Two taper roller bearings carry a robot's knee. Their outer rings sit in one straight bore, and something between them has to set their distance.

- Bore: 41.98 mm across and 38 long, without any shoulder.
- Outer rings: 42 mm outside, 33 mm inside at the ends that face each other. Those ends lie 4 mm either side of the bore's middle.
- A 20 mm axle turns through the centre.
- At the worst load the rings press toward each other with about 7 kN. The knee can also push sideways with up to 700 N, which must reach the frame.
- The frame's wall under the bore is 6 mm thick and may be drilled.
- Greased and closed off from dust.
- 100 a year.

A ring 8 mm long fills the space between the two bearing rings and serves as the shoulder that the bore lacks. Outside it measures 41.94 mm, so it slides in by hand. The 36 mm bore stays well clear of the axle and still leaves a land 3 mm wide. Less the lead-in, that is about 300 mm², so 7 kN presses with some 23 MPa, and aluminium 7075 is enough.

To carry sideways push into the frame, a 4 mm pin comes up through the frame's wall into a reamed hole in the ring. At 700 N it shears at 56 MPa. The pin also holds the ring in place while the bearings are pressed in.

The ring is turned and bored from bar, with 0.5 mm lead-ins on its outer edges, and the pin hole is reamed in a jig.

The part in CadQuery (millimetres):

```python
"""Knee spacer. Pinned in the frame's bore, it is the shoulder for both cups. The bore's axis is z, and x points down, to the pin."""

import cadquery as cq

LEAD_IN = 0.5
PRESS = 0.02
THIGH_HALF = 19
SPACER_BORE, SPACER_PIN = 36, 4
KNEE_BEARING = (20, 42, 15)
KNEE_SEAT = KNEE_BEARING[1] - PRESS

r, half = KNEE_SEAT / 2 - 0.02, THIGH_HALF - KNEE_BEARING[2]
spacer = (
    cq.Workplane("XY")
    .cylinder(2 * half, r)
    .faces("|Z")
    .edges()
    .chamfer(LEAD_IN)
    .faces(">Z")
    .workplane()
    .hole(SPACER_BORE)
)
pin = cq.Workplane("YZ").circle(SPACER_PIN / 2).extrude(30)

result = spacer.cut(pin)
```
